- Holds the edge of a panel, deck or small unit to the tube frame of a light aircraft.
- Frame: 6061 tubes of 25, 30 and 40 mm outside diameter; the complete frame is aged and coated.
- Panels: 0.8 to 3 mm thick, with their edges 4 mm or more off the tube. Their screw centres lie 16 mm from the tube's surface.
- Screws: M5 x 8, driven from the panel's side; the back is often out of reach.
- Load: 200 N at one screw, square to the panel, when someone leans on it.
- Needed: 744 a year, all alike.

With the back out of reach, the thread has to be in the piece itself. A 5 mm plate gives M5 one diameter of thread, and an M5 x 8 screw fills it through even a 3 mm panel.

The piece is laser-cut from 6061, tapped, and welded to the tube by its square edge. It is 24 mm wide and 25 long, with the hole 16 mm from the weld. That leaves 6.5 mm of metal beyond the hole.

At the weld, 200 N x 16 mm over 24 x 5² / 6 = 100 mm³ gives 32 MPa, far below the 170 or so of an aged weld. The straight edge suits all three tube sizes, so one part serves everywhere. The outer corners are rounded to 8 mm, so they don't catch hands or cables.

The part in CadQuery (millimetres):

```python
"""Tab."""

import cadquery as cq

TAB_W, TAB_T, TAB_HOLE = 24, 5, 16

result = (
    cq.Workplane("XY")
    .box(TAB_W, TAB_HOLE + 9, TAB_T, centered=(True, False, False))
    .edges("|Z and >Y")
    .fillet(8)
    .faces(">Z")
    .workplane(origin=(0, TAB_HOLE, 0))
    .hole(5)
)
```
